- Holds a balance bike's rear wheel central between the side plates; one each side, 40,000 a year.
- Datum: the wheel's mid-plane, measured along the axle.
- Bearing: its inner ring ends at 20.05 mm and is 12.5 mm across. The outer ring turns and must not be touched.
- Side plate: a round seat, 15.9 mm across and 2 mm deep, with its floor at 49.2 mm. The spacer must stay in it by itself while the wheel is put in.
- Axle: 8 mm, passing through. A sleeve nut with a 10 mm barrel comes in from the plate as far as 39.7 mm.
- Clamped endwise by the M8 axle. Rain and grit.

The two faces it stands between set the length: 49.2 − 20.05 = 29.15 mm. It is moulded in PA6, which takes the clamping, doesn't rust and needs no finishing.

At the wheel, a 12 mm nose bears on the inner ring only. Just 1.5 mm further on, the body steps out toward 16 mm, for a stiff column and a broad foot on the wood. The foot is 0.1 mm larger than its seat, a light push fit that holds until the axle clamps everything.

The bore starts at 8.2 mm and opens to 10.3 mm or more for the last 10.5 mm. The nut's barrel enters there with 1 mm to spare at its end, so it can't bottom before it clamps.

Both bores and the outside have draft. The thickest wall is about 3.6 mm, where a slight sink mark may show.

The part in FreeCAD (millimetres):

```python
"""Rear spacer. z = 0 is the nose's face, 20.05 mm from the wheel's mid-plane; z runs outward to the side plate."""

import FreeCAD as App
import Part
from FreeCAD import Vector
from math import cos, radians, sin, tan

WHEELBASE = 525
RAKE = 21
REAR_AXLE = (-WHEELBASE * cos(radians(RAKE)), WHEELBASE * sin(radians(RAKE)))
HUB_W = 40
BEARING_W = 7
HUB_SHOULDER = HUB_W / 2 - BEARING_W  # the outer rings are pressed home against it
HUB_TUBE_L = 2 * HUB_SHOULDER + 0.1
SPACER_D, SPACER_NOSE, SPACER_BORE, SPACER_AT = 16, 12, 8.2, HUB_TUBE_L / 2 + BEARING_W
SPACER_SUNK = 2
AXLE_NUT = (8, 15, 15, 10)
AXLE_HOLE = 10.2
SEAT_DEPTH = 1.5
PLATE_T = 9
SPLAY = 6
BEND_AT = -60
TAB_T = 4


def inner_face(u):
    """Distance of a side plate's inner face from the middle of the bike."""
    return TAB_T / 2 + max(BEND_AT - u, 0) * tan(radians(SPLAY))


def head_seat(u):
    """The same for the face that a bolt's head bears on."""
    return round(inner_face(u) + PLATE_T - SEAT_DEPTH, 1)


SPACER_SEAT = round(inner_face(REAR_AXLE[0]) + SPACER_SUNK, 1)  # a seat in each plate, square to the rear axle
REAR_SPACER_L = SPACER_SEAT - SPACER_AT


def spacer(length, *end):
    """Its nose bears on the inner ring only. end: the rest of the section, from the wide end inward."""
    r = SPACER_D / 2
    section = [
        (SPACER_BORE / 2, 0),
        (SPACER_NOSE / 2, 0),
        (SPACER_NOSE / 2 + 0.1, 1.5),
        (r - length / 80, 2.5),
        (r, length - SPACER_SUNK),
        (r, length),
        *end,
    ]
    outline = Part.makePolygon([Vector(x, 0, z) for x, z in section + section[:1]])
    body = Part.Face(outline).revolve(Vector(0, 0, 0), Vector(0, 0, 1), 360)
    # both corners of the step behind the nose
    corners = [e for e in body.Edges if isinstance(e.Curve, Part.Circle) and 1 < e.Curve.Center.z < 3]
    return body.makeFillet(1, corners)


r, floor = AXLE_HOLE / 2, head_seat(REAR_AXLE[0]) - AXLE_NUT[1] - 1 - SPACER_AT  # room for the sleeve nut

result = spacer(REAR_SPACER_L, (r + 0.15, REAR_SPACER_L), (r + 0.05, floor), (SPACER_BORE / 2 + 0.15, floor))
Part.show(result)
```
